One wheel of a sewer crawler sits on this stub axle. A bevel wheel drives it from inside the body, and a spur gear on it passes torque to the neighbouring wheels. Stations in mm run outward from the body's side face:
- bevel wheel, bore 12, keyed: −33.5 to −13.5, then a loose spacer to −8
- ball bearing 12 × 28 × 8: −8 to 0
- spur gear, bore 12, keyed: 0 to 11
- ball bearing 15 × 28 × 7: 11 to 18
- two lip seals for a 17 mm shaft: 19 to 29
- wheel hub, bore 12, keyed: 32 to 56, held by an M6 end screw

All keys are 4 × 4. Peak torque is 8 N m. A shock of 200 N may act on the tyre at station 48. Grit and sewage reach the outer seal. The bevel wheel must come off by hand. 120 a year.

The seal lips decide the material: grit would soon groove a soft shaft. I turn the axle from 420 stainless, then harden and grind it.

Diameters rise from 12 to 15 to 17 mm going outward, so bearings and gear go on from the inner end and never cross the seals' land. Outside the land a 20° cone leads the lips on. The gear's seat is 0.03 mm over size for a press fit. The bevel and wheel seats are 0.03 mm under, so both parts go on by hand. A circlip groove at the inner end holds the whole stack.

At 8 N m the 12 mm section sees about 27 MPa in torsion beside a keyseat. The shock bends it most at the outer end of the gear's keyseat, with 200 × 33.5 × 14.5 / 18.5 / 132 = 40 MPa. The keyseats are 18, 10 and 12 mm long, from the bevel wheel outward.

CAD program (FreeCAD, mm):

```python
"""Drive axle."""

import math
import FreeCAD as App
import Part
from FreeCAD import Vector

PITCH = {1.6: 0.35, 2: 0.4, 3: 0.5, 4: 0.7, 5: 0.8, 6: 1}  # ISO 261 coarse threads
LEAD = 0.4
CLIP_GROOVES = {12: (11.5, 1.1)}
SEAL_TAPER = 20
KEY_W = 4
KEY_SUNK = 2.5
SHORT_KEY = 10
WHEEL_KEY = 12
BEVEL_KEY = 18
PRESS = 0.03
WHEEL_SCREW_IN = 7
BODY_Y = 51
AXLE_D = 12
JOURNAL_D = 15
SLIP = 0.03
B6001 = (12, 28, 8)
B6902 = (15, 28, 7)
AXLE_SEAL = (17, 26, 5)
OUTER_BEARING_AT = 11
WHEEL_SEAT_AT = 32
AXLE_END = 54.5
JOURNAL_AT, LAND_AT = OUTER_BEARING_AT + 0.2, OUTER_BEARING_AT + B6902[2]
LAND_END = WHEEL_SEAT_AT - (AXLE_SEAL[0] - JOURNAL_D) / 2 / math.tan(math.radians(SEAL_TAPER))
WHEEL_KEY_AT, INNER_SEAT_AT, CLIP_END = 39, -B6001[2], 3
MOTOR_Y = 19
BEVEL_FRONT = -1.5
BEVEL_BACK = 18.5
BEVEL_AT = MOTOR_Y + BEVEL_FRONT - BODY_Y
UP = Vector(0, 0, 1)
AFT = Vector(1, 0, 0)


def section(*corners):
    """Half the section of a turned piece, as (radius, z)."""
    points = [Vector(r, 0, z) for r, z in corners]
    return Part.Face(Part.makePolygon(points + points[:1]))


def tap(point, out, m, screwed):
    """Blind threads for screws that enter so far, with room for the tap."""
    depth = screwed + 1.6 * PITCH[m]
    thread = Part.makeCylinder(m / 2, depth, point, -out)
    drill = Part.makeCylinder((m - PITCH[m]) / 2, depth + 1.6 * PITCH[m], point, -out)
    return thread.fuse(drill)


def keyseat(z, length):
    x, r = AXLE_D / 2 - KEY_SUNK, KEY_W / 2
    low, high = z - length / 2 + r, z + length / 2 - r
    seat = Part.Wire([
        Part.LineSegment(Vector(x, r, low), Vector(x, r, high)).toShape(),
        Part.Arc(Vector(x, r, high), Vector(x, 0, high + r), Vector(x, -r, high)).toShape(),
        Part.LineSegment(Vector(x, -r, high), Vector(x, -r, low)).toShape(),
        Part.Arc(Vector(x, -r, low), Vector(x, 0, low - r), Vector(x, r, low)).toShape(),
    ])
    return Part.Face(seat).extrude(AFT * KEY_W)


def circlip_groove(z, d, under=0):
    """The corners of a DIN 471 groove on a shaft d that is so much under size, z rising."""
    (root, width), r = CLIP_GROOVES[d], (d - under) / 2
    return [(r, z), (root / 2, z), (root / 2, z + width), (r, z + width)]


def axle_section(clip_at, *inner_seats):
    """Bearings and gear go on from the inner end, so that nothing is pressed over the seals' land."""
    seat, tight, land = (AXLE_D - SLIP) / 2, (AXLE_D + PRESS) / 2, AXLE_SEAL[0] / 2
    start = clip_at - CLIP_END
    return section(
        (0, start), (seat - 0.5, start), (seat, start + 0.5),
        *circlip_groove(clip_at - CLIP_GROOVES[AXLE_D][1], AXLE_D, SLIP)[:-1],
        *inner_seats, (AXLE_D / 2, INNER_SEAT_AT), (AXLE_D / 2, 0),
        (tight, 0), (tight, JOURNAL_AT),
        (JOURNAL_D / 2 - LEAD, JOURNAL_AT), (JOURNAL_D / 2, JOURNAL_AT + LEAD), (JOURNAL_D / 2, LAND_AT),
        (land, LAND_AT), (land, LAND_END), (JOURNAL_D / 2, WHEEL_SEAT_AT),
        (seat, WHEEL_SEAT_AT), (seat, AXLE_END - 0.5), (seat - 0.5, AXLE_END), (0, AXLE_END))


def axle_features():
    return [
        keyseat(OUTER_BEARING_AT / 2, SHORT_KEY),
        keyseat(WHEEL_KEY_AT, WHEEL_KEY),
        tap(Vector(0, 0, AXLE_END), UP, 6, WHEEL_SCREW_IN),
    ]


BEVEL_KEY_AT = BEVEL_AT + (BEVEL_BACK - BEVEL_FRONT) / 2

slip = (AXLE_D - SLIP) / 2  # it slides into the bevel wheel by hand
axle = axle_section(BEVEL_AT, (slip, BEVEL_AT), (slip, INNER_SEAT_AT)).revolve(Vector(0, 0, 0), UP, 360)
for feature in axle_features():
    axle = axle.cut(feature)
axle = axle.cut(keyseat(BEVEL_KEY_AT, BEVEL_KEY))

result = axle
Part.show(result)
```
